We need the link between a fork damper's hollow rod and its moving valve, with a needle-controlled bypass for the oil. It works in a 20 mm cartridge bore. Datum: the face that the top of the valve stack bears on.

- Below: a stack with 6 mm bores, 15.9 mm high, then an M6 nut of 5.2 mm.
- Above: a 10 mm steel rod with an M10 × 1 thread behind a plain nose, 8.6 mm across and 3 mm long. The nose ends 11 mm up and presses on a washer 9 mm across and 0.8 mm thick.
- A 4 mm needle comes down the rod. Its cone's 2.5 mm diameter moves between 2.5 and 3.5 mm up. A 4 × 1.5 O-ring under the washer seals it.
- A top-out spring, 14 mm inside and 19 mm outside, stands 10 mm up and presses down with about 190 N.
- Bypass oil must get from above the valve to below it.
- Yearly need: 4,000.

The valve, rod, needle and spring share one axis, so this is a turned piece with a single cross hole. I use 7075-T6, because the post is only 6 mm thick and hollow.

The post is 22 mm long, which takes the stack and its nut. A 2.5 mm bore runs up it and ends in the needle's seat, 2.5 mm above the datum. Above the seat the bore widens to 4.5 mm, and a 2.5 mm cross hole lets oil in from above the valve. It then passes the needle and leaves at the post's foot.

The O-ring has a gland 6.4 mm wide and 2 mm deep. The rod's washer closes it, so no groove has to be cut inside a small bore.

The spring stands on an 18.5 mm flange, which leaves 0.75 mm all round for oil. The 13.6 mm sleeve above it centres the spring and holds 11.5 mm of M10 thread for the rod.

The part in CadQuery (millimetres):

```python
"""Piston holder."""

import cadquery as cq

VALVE_POST = 22
ROD_D = 10
HOLDER_SEAT_Z = 2.5
HOLDER_FLANGE_Z = 10
ROD_FOOT = 11
ROD_WASHER_T = 0.8
POST_BORE = 2.5
TOP_OUT_D = 19
NEEDLE_D = 4
CHAMFER = 0.3

HOLDER_TOP, HOLDER_THREAD_Z, GLAND_TOP = ROD_FOOT + 13, ROD_FOOT + 1.5, ROD_FOOT - ROD_WASHER_T
FLANGE_D, FLANGE_BOTTOM = TOP_OUT_D - 0.5, HOLDER_FLANGE_Z - 3

# Corners (diameter, height) of the turned outlines, from the bottom upward
HOLDER = [
    (6 - 2 * 0.6, -VALVE_POST),
    (6, -VALVE_POST + 0.6),
    (6, 0),
    (12 - 2 * CHAMFER, 0),
    (12, CHAMFER),
    (12, FLANGE_BOTTOM),
    (FLANGE_D - 2 * CHAMFER, FLANGE_BOTTOM),
    (FLANGE_D, FLANGE_BOTTOM + CHAMFER),
    (FLANGE_D, HOLDER_FLANGE_Z - CHAMFER),
    (FLANGE_D - 2 * CHAMFER, HOLDER_FLANGE_Z),
    (13.6, HOLDER_FLANGE_Z),
    (13.6, HOLDER_TOP - CHAMFER),
    (13.6 - 2 * CHAMFER, HOLDER_TOP),
]
HOLDER_IN = [
    (POST_BORE, -VALVE_POST),
    (POST_BORE, HOLDER_SEAT_Z),
    (NEEDLE_D + 0.5, HOLDER_SEAT_Z),
    (NEEDLE_D + 0.5, GLAND_TOP - 2),
    (NEEDLE_D + 2.4, GLAND_TOP - 2),
    (NEEDLE_D + 2.4, GLAND_TOP),
    (ROD_D - 0.9, GLAND_TOP),  # the socket's core centres the rod's washer
    (ROD_D - 0.9, HOLDER_THREAD_Z),
    (ROD_D, HOLDER_THREAD_Z),
    (ROD_D, HOLDER_TOP),
]
HOLDER_BLEED = POST_BORE, HOLDER_SEAT_Z + 2.2

holder = (
    cq.Workplane("XZ")
    .polyline([(d / 2, z) for d, z in HOLDER + HOLDER_IN[::-1]])
    .close()
    .revolve(360, (0, 0, 0), (0, 1, 0))
)

bleed_d, bleed_z = HOLDER_BLEED
bleed = (
    cq.Workplane("YZ", origin=(0, 0, bleed_z))
    .circle(bleed_d / 2)
    .extrude(TOP_OUT_D, both=True)
)

result = holder.cut(bleed)
```
